- Holds the section of a drone's wing, 366 mm outboard of the root, where the chord is 346 mm. It also carries one side of the elevon servo's frame.
- Datum: the local leading edge, measured aft.
- Leading-edge strip: fills the first 8 mm.
- Spar at 76 mm, swept 29°: an upright web 2 mm thick, with a 10 × 1 mm strip along its top and bottom.
- Five lengthwise webs, 3 mm thick, at 38, 114, 152, 190 and 228 mm.
- Rear web: front face at 260 mm.
- Skins: up to 26 mm above and 14 mm below the chord line, 0.5 mm thick, bonded all along.
- A servo lead passes through near 133 mm.
- Assembly: everything drops in from above. The spar web is already standing; the lengthwise webs come after this part.
- Loads: 21 N of lift, and half of the servo's 51 N push.
- 400 a year, for left and right wings.

Everything drops in from above, and that settles the slots. The spar web already stands, so the rib has a slot open at the bottom, up to the web's mid-height. The five lengthwise webs come later, so their slots open at the top. Both kinds are halved joints, and the parts hold each other square while the glue sets.

The loads are small, so 2 mm plywood is enough, cut by laser in one pass. The rib is 251 mm long, between the leading-edge strip and the rear web. The spar crosses at 29°, so its slots are wider than its parts: nearly 13 mm for a 10 mm strip.

Six lightening holes of up to 18 mm lie between the slots. Each leaves about 5 mm of wood or more above and below it, and the fourth passes the servo lead. The outline stands 0.15 mm inside the skins for adhesive. A flat plate has no hand, so the same piece serves both wings.

The part in FreeCAD (millimetres):

```python
"""Inner rib. X runs aft from the leading edge at the wing's root, so the local leading edge, the brief's datum, lies at X = 224.3. Y runs up from the chord line."""

import math
import FreeCAD as App
import Part
from FreeCAD import Vector

ROOT_CHORD = 440
PANEL_SPAN, TIP_CHORD, SWEEP = 780, 240, 31.5
WING_WALL = 0.5
EDGE = 0.9  # half the trailing edge's thickness
GLUE = 0.15
CHORD_STEPS = (0, 0, 4, 13, 27, 43, 60, 76, 89, 98, 100)  # where the heights below stand, per cent of the chord
SECTION_TOP = (1.5, 4.1, 6.9, 7.8, 6.5, 3.9, 1.8, 0.9, 0.5)  # per cent of the chord; the reflex trims at 19 m/s with the elevons 3 degrees up
SECTION_BOTTOM = (1.2, 2.5, 3.8, 4.2, 4.0, 3.7, 3.1, 1.9, 0.7)
PLY = 2
FIT = 0.1
FOAM_T = 3
STRINGERS = dict(zip("ABCDE", (0.11, 0.33, 0.44, 0.55, 0.66)))  # share of the chord
EDGE_STRIP = 7  # depth of the joining strip inside the leading edge
SPAR_SHARE = 0.22
SPAR_FROM = 2.5
CAP_W = 10
CAP_T = 1
HINGE_SHARE = 0.77
WEB_BACK = 4


def sin(angle):
    return math.sin(math.radians(angle))


def cos(angle):
    return math.cos(math.radians(angle))


def tan(angle):
    return math.tan(math.radians(angle))


def solve(rising, target, low, high):
    for _ in range(45):
        mid = (low + high) / 2
        low, high = (mid, high) if rising(mid) < target else (low, mid)
    return mid


def spline(points, t):
    """The point at t, 0 to 1, on the cubic B-spline that these control points steer."""
    spans = len(points) - 3
    k = min(max(int(t * spans), 0), spans - 1)
    knot = [min(max(k + i - 3, 0), spans) / spans for i in range(7)]
    d = list(points[k:k + 4])
    for r in (1, 2, 3):
        for j in range(3, r - 1, -1):
            a = (t - knot[j]) / (knot[j + 4 - r] - knot[j])
            d[j] = [p + a * (q - p) for p, q in zip(d[j - 1], d[j])]
    return d[3]


def wing_row(x):
    """Front, back and heights of the panel's section at x."""
    chord = ROOT_CHORD + (TIP_CHORD - ROOT_CHORD) * x / PANEL_SPAN
    return (x * tan(SWEEP), x * tan(SWEEP) + chord, *(h * chord / 100 for h in SECTION_TOP + SECTION_BOTTOM))


def chord_y(x, share):
    front, back = wing_row(x)[:2]
    return front + (back - front) * share


def chord_sweep(share):
    return math.degrees(math.atan2(chord_y(PANEL_SPAN, share) - chord_y(0, share), PANEL_SPAN))


NET_STEPS = [(s,) for s in CHORD_STEPS]


def skin(row, x, u, side):
    """A point of the upper (1) or lower (-1) skin, u running from the front to the back, and the outward normal there."""
    def at(x, u):
        front, back, *heights = row(x)
        share, z = spline(list(zip(CHORD_STEPS, (0, *(heights[:9] if side > 0 else heights[9:]), EDGE))), u)
        return Vector(x, front + (back - front) * share / 100, side * z)
    point = at(x, u)
    normal = (at(x + 0.01, u) - point).cross(at(x, u + 1e-5) - point) * side
    normal.normalize()
    return point, normal


def skin_over(row, x, y, side):
    front, back = row(x)[:2]
    return skin(row, x, solve(lambda u: spline(NET_STEPS, u)[0], 100 * (y - front) / (back - front), 0, 1), side)


def height(row, x, y, side, wall=0):
    """z of the skin at x, y, or of a face that lies `wall` inside it."""
    point, normal = skin_over(row, x, y, side)
    return point.z - wall / normal.z


def former(row, origin, angle, start, end, thickness, wall, count=24):
    """The outline of an upright plate inside the skin, on a line in plan through origin; its ends are cut upright."""
    def top(s, side):
        spots = [(origin[0] + s * cos(angle) - t * sin(angle), origin[1] + s * sin(angle) + t * cos(angle)) for t in (-thickness / 2, thickness / 2)]
        return Vector(s, side * min(side * height(row, *spot, side, wall) for spot in spots), 0)
    steps = [start + (end - start) * (1 - cos(180 * k / count)) / 2 for k in range(count + 1)]
    upper, lower = ([top(s, side) for s in steps] for side in (1, -1))
    upper_curve, lower_curve = Part.BSplineCurve(), Part.BSplineCurve()
    upper_curve.interpolate(upper)
    lower_curve.interpolate(lower)
    return Part.Face(Part.Wire([
        upper_curve.toShape(),
        Part.LineSegment(upper[-1], lower[-1]).toShape(),
        lower_curve.toShape(),
        Part.LineSegment(lower[0], upper[0]).toShape(),
    ]))


def patch(x0, x1, y0, y1):
    return Part.makeBox(abs(x1 - x0), abs(y1 - y0), 2 * PLY, Vector(min(x0, x1), min(y0, y1), -PLY))


def plate(face, thickness):
    """A flat piece, its middle plane at z = 0, so that it serves on either side."""
    return face.translated(Vector(0, 0, -thickness / 2)).extrude(Vector(0, 0, thickness))


SPAR_SWEEP, HINGE_SWEEP = chord_sweep(SPAR_SHARE), chord_sweep(HINGE_SHARE)
SPAR_PLAN = App.Placement(Vector(SPAR_FROM, chord_y(SPAR_FROM, SPAR_SHARE), 0), App.Rotation(Vector(0, 0, 1), SPAR_SWEEP))


def plan(place, s, t=0):
    point = place.multVec(Vector(s, t, 0))
    return point.x, point.y


def cap_point(s, side):
    """The middle of a spar cap."""
    inside = min(side * height(wing_row, *plan(SPAR_PLAN, s, t), side, WING_WALL + GLUE) for t in (-CAP_W / 2, 0, CAP_W / 2))
    return SPAR_PLAN.multVec(Vector(s, 0, side * (inside - CAP_T / 2)))


def rib_round(x, share):
    """The middle and the size of a lightening hole."""
    y = chord_y(x, share)
    top, bottom = (height(wing_row, x, y, side) for side in (1, -1))
    return (y, (top + bottom) / 2), round(min(top - bottom - 11, 18))


RIB_ROUNDS = (0.06, 0.165, 0.275, 0.385, 0.495, 0.605)


def crossing(x, t, share, width):
    """Where a spar or stringer of this width passes through a rib."""
    slant = width / 2 / cos(chord_sweep(share)) + FIT
    return chord_y(x - t / 2, share) - slant, chord_y(x + t / 2, share) + slant


def rib_ways(x, t, rounds):
    """Notches for the spar caps and lightening holes; it gives the middle height of the spar too."""
    top, bottom = (cap_point((x - SPAR_FROM) / cos(SPAR_SWEEP), side).z for side in (1, -1))
    ways = [
        patch(*crossing(x, t, SPAR_SHARE, CAP_W), top - CAP_T / 2 - 2 * FIT, 50),
        patch(*crossing(x, t, SPAR_SHARE, CAP_W), bottom + CAP_T / 2 + 2 * FIT, -50),
    ]
    for share in rounds:
        middle, d = rib_round(x, share)
        ways.append(Part.makeCylinder(d / 2, 2 * PLY, Vector(*middle, -PLY)))
    return ways, (top + bottom) / 2


x, t = 366, PLY
behind_strip = chord_y(x + t / 2, 0) + EDGE_STRIP / cos(SWEEP) + FIT
ahead_of_web = chord_y(x - t / 2, HINGE_SHARE) - (WEB_BACK + PLY) / cos(HINGE_SWEEP) - FIT
rib = plate(former(wing_row, (x, 0), 90, behind_strip, ahead_of_web, t, WING_WALL + GLUE), t)
ways, middle = rib_ways(x, t, RIB_ROUNDS)
ways.append(patch(*crossing(x, t, SPAR_SHARE, PLY), middle + FIT, -50))  # halved over the spar web
for share in STRINGERS.values():
    ways.append(patch(*crossing(x, t, share, FOAM_T), rib_round(x, share)[0][1] - FIT, 50))  # and under the stringers

result = rib.cut(ways)
Part.show(result)
```
